This is the lower half of the orange fairing on a robot's left side, as one faces it; one is needed a year. The robot is built on the 8 mm grid of a construction set, and this panel carries the set's pin holes. Its datum is the corner where its top end meets its straight rear edge, on a plane parallel to the robot's side. It hangs from the upper half alone, by two snap pins (4.88 mm) that enter the top end lengthwise: one 4 mm from the straight edge and 3.6 mm outboard, the other 36 mm from the edge and 4 mm inboard. The panel leans 22 degrees, its foot forward, and lengths down it are taken along the straight edge. A moving track passes 94 mm below the top end. About 70 mm down, a post stands 8.1 mm outboard of the plane. The robot is tail-heavy and this panel lies forward, so weight here is welcome. Hands take hold of it when the robot is lifted, with about 3 N a side.

The panel is a curved skin 88 mm long, 6 mm short of the track. It is 2.8 mm thick, more than strength needs, because its weight helps the robot's balance. The skin's crest is 8.4 mm outboard at the top and falls by 0.03 mm per mm. At the post it is at 6.3 mm and clears by 1.8 mm; without the slope it would touch.

Since it hangs by one end, the stiffness is put there. A rail runs along the straight edge to 48 mm, two cheeks tie it to the top end, and from its lower end a tapering rib continues to the tip and a low one runs across. The two pin sockets are blind, with a room behind for the pin's lip. The set's row of side holes and one boss hole are there too.

PA12 powder printing makes the curve and the hidden lip rooms without a tool. Pin holes are drilled, then masked for painting.

CAD program (CadQuery, mm):

```python
"""Lower flank A. The origin is the brief's datum: X runs down the straight edge from the top end, here called the base; Y runs forward and Z outboard."""

import cadquery as cq

M = 8.0                                   # one module: the pitch of the holes
BEAM_W = 7.4
BEAM_T = 7.8
HOLE_D, CBORE_D, CBORE_H = 4.9, 6.2, 0.8
LEAD_IN = 0.3                             # the chamfer at the mouth of every pin hole
SOCKET_L = BEAM_T - CBORE_H - LEAD_IN     # from a pin hole's face to the edge that a lip snaps behind
LIP_DEPTH = 1.6                           # of the room for a lip behind a blind pin hole
LIP_ROOM = 5.75
PLAY = 0.1                                # a face stands this far inside its cell of the grid
WALL = 1.2
FRONT_SKIN = 2.8
BOSS_D = 7.7
FLANK_SKIN = (4, 8.4, 80)
FLANK_RISE = 0.03
FLANK_RAIL = (M + 0.2, 6 * M, -1.6)       # of the lower flank: from, to, underside
LOWER_FLANK_OUTLINE = [(0.1, 0.1), (0.1, 39.9), (16, 39.9), (18, 37), (69, 27), (78, 13), (88, 4), (88, 0.1)]


def block(x, y, w, l, z0, z1):
    """A block about (x, y), w by l."""
    return cq.Workplane("XY", origin=(x, y, z0)).rect(w, l).extrude(z1 - z0)


def post(x, y, d, z0, z1):
    """A round boss or hole about (x, y)."""
    return cq.Workplane("XY", origin=(x, y, z0)).circle(d / 2).extrude(z1 - z0)


def pin_socket(lip_room=0.0):
    """A pin hole from a face at the origin along Z; the pin's lip snaps out behind its far end, in the open or in a room of that depth."""
    r = HOLE_D / 2
    mouth = [(CBORE_D / 2, -1), (CBORE_D / 2, CBORE_H), (r + LEAD_IN, CBORE_H), (r, CBORE_H + LEAD_IN)]
    if lip_room:
        end = [(r, SOCKET_L), (LIP_ROOM / 2, SOCKET_L), (LIP_ROOM / 2, SOCKET_L + lip_room)]
    else:
        end = [(r, SOCKET_L + 0.2)]
    outline = [(0, -1), *mouth, *end, (0, end[-1][1])]
    return cq.Workplane("XZ").polyline(outline).close().revolve(360, (0, 0, 0), (0, 1, 0))


def under_skin(depth=0.0):
    """All that lies so deep under a fairing's outer face, or deeper."""
    crest_y, crest_z, radius = FLANK_SKIN
    rise = -FLANK_RISE
    plane = cq.Plane(
        origin=(-10 * M, crest_y, crest_z - radius - 10 * M * rise),
        xDir=(rise, 0, -1),
        normal=(1, 0, rise),
    )
    return cq.Workplane(plane).circle(radius - depth).extrude(30 * M)


def row(k):
    return (k + 0.5) * M


BOSS = (row(1), row(4), PLAY - M)         # with a pin hole through the skin: x, y, underside
SIDE_HOLES = [(row(k), 2.2) for k in range(1, 6)]              # in the rail: (x, z)
FLANK_BASE_HOLES = [(row(0), row(0) - 0.4), (row(4), -row(0))]  # (y, z)


def flank_nose():
    """The rounded lug on a flank panel's front edge, and the wall from there to the base."""
    lug = post(row(1), row(4) + 2.4, 6.4, M, 1 - M)
    wall = block(PLAY + row(1) / 2, 5 * M - PLAY - 0.55, row(1), 1.1, 1, 1 - M)
    return [lug, wall]


def flank_ribs():
    """They stiffen the lower flank's tip: one tapers along the straight edge from the rail's end, and one runs across from there.
    Two cheeks tie the rail to the base, beside the room for a pin's lips."""
    start, end, under = FLANK_RAIL
    cheeks = block(start - 2, M / 2, 6, M - 2 * PLAY, M, under).cut(
        block(start - 3, M / 2, 6, LIP_ROOM, under, M + 1)
    )
    tip = end + 4.8 * M
    along = (
        cq.Workplane("XZ", origin=(0, PLAY, 0))
        .polyline([(end - 0.2 * M, under), (end, under), (tip, under + 0.1 * (tip - end)), (tip, M), (end - 0.2 * M, M)])
        .close()
        .extrude(-1.6)
    )
    across = block(end - WALL / 2, 2 * M, WALL, 3.6 * M, M, -M).cut(under_skin(FRONT_SKIN + WALL))
    return [cheeks, along, across]


def make_lower_flank():
    """A curved skin on its rail, bosses and lugs."""
    top, deep = FLANK_SKIN[1] + 2, SOCKET_L
    panel = (
        cq.Workplane("XY", origin=(0, 0, -M))
        .polyline(LOWER_FLANK_OUTLINE)
        .close()
        .extrude(4 * M)
        .edges("|Z")
        .filter(lambda e: e.Center().x > M)
        .fillet(0.9)
        .cut(under_skin(FRONT_SKIN))
    )

    start, end, under = FLANK_RAIL
    panel = panel.union(block((start + end) / 2, PLAY + deep / 2, end - start, deep, top, under))
    x, y, z = BOSS
    panel = panel.union(post(x, y, BOSS_D, top, z))
    for hole_y, hole_z in FLANK_BASE_HOLES:
        panel = panel.union(block(PLAY + deep / 2, hole_y, deep, BEAM_W + 0.2, top, hole_z - BEAM_W / 2))
    for lug in [*flank_nose(), *flank_ribs()]:
        panel = panel.union(lug)
    panel = panel.intersect(under_skin())

    panel = panel.cut(pin_socket().translate((x, y, z)))
    panel = panel.cut(post(x, y, LIP_ROOM, top, z + deep))
    side_socket = pin_socket(LIP_DEPTH).rotate((0, 0, 0), (1, 0, 0), -90)
    for hole_x, hole_z in SIDE_HOLES:
        panel = panel.cut(side_socket.translate((hole_x, PLAY, hole_z)))
    base_socket = pin_socket(LIP_DEPTH).rotate((0, 0, 0), (0, 1, 0), 90)
    for hole_y, hole_z in FLANK_BASE_HOLES:
        panel = panel.cut(base_socket.translate((PLAY, hole_y, hole_z)))
    return panel


result = make_lower_flank()
```
